A 1.1 t battery tray is drawn out of a cart along greased steel runners, by a hook at its front. The part is the point where the hook pulls.
- Pull: about 2.2 kN, level and straight ahead.
- The hook or shackle pin is up to 22 mm thick.
- The tray has an upright front wall of 5 mm steel, and its floor runs 40 mm ahead of that wall as a tongue.
- The compartment's doors, when shut, leave 52 mm in front of the wall.
- It must stay on the tray permanently.
- 60 a year.

The doors leave 52 mm, so a flat eye set edgewise to the wall suits the space: it reaches out 46 mm and keeps 6 clear. It stands on the tongue and leans against the wall, and is welded along both, so a level pull does not peel one thin plate. The hole is 25 mm, centred 22 from the wall, with 11.5 mm of steel in front and above. At 12 mm thick, 2.2 kN over the two sides of the ring is 2,200 / (2 x 11.5 x 12) = 8 MPa; the rest is margin for jerks. The foot ends flush with the tongue at 40 mm, and the front edge leans out from there. It is laser cut from S235.

The part in build123d (millimetres):

```python
"""Tray eye."""

import math
from functools import cache
from build123d import *

BAY_Z = 55
BAY_T = 10
BEARER_T = 20
TRAY_T = 5
TRAY_TONGUE = 40
RUNNER_Z = BAY_Z + BAY_T + BEARER_T
RUNNER_T = 5
TRAY_Z = RUNNER_Z + RUNNER_T
EAR_OUT = 22
EAR_R = 24
EAR_HOLE = 25
EYE_Z = 135
EYE_T = 12
CUT = Mode.SUBTRACT


def outline(*corners, mode=Mode.ADD):
    turn = sum(a[0] * b[1] - b[0] * a[1] for a, b in zip(corners, corners[1:] + corners[:1]))
    Polygon(*(corners if turn > 0 else corners[::-1]), align=None, mode=mode)


def holes(d, points):
    with Locations(*points):
        Circle(d / 2, mode=CUT)


def corners_at(sketch, *points):
    return [v for v in sketch.vertices() if any(math.dist((v.X, v.Y), p) < 0.01 for p in points)]


@cache
def make_tray_eye():
    """Stands on the tongue, against the middle of the front wall.

    x runs ahead from the wall, and y is the height above the ground: the tongue's top is at y = 95.
    """
    low, high = TRAY_Z + TRAY_T, EYE_Z + EAR_R
    with BuildPart() as eye:
        with BuildSketch() as sketch:
            outline((0, low), (TRAY_TONGUE, low), (EAR_OUT + EAR_R, EYE_Z - 20), (EAR_OUT + EAR_R, high), (0, high))
            fillet(corners_at(sketch, (EAR_OUT + EAR_R, high)), EAR_R)
            holes(EAR_HOLE, [(EAR_OUT, EYE_Z)])
        extrude(amount=EYE_T)
    return eye.part


result = make_tray_eye()
```
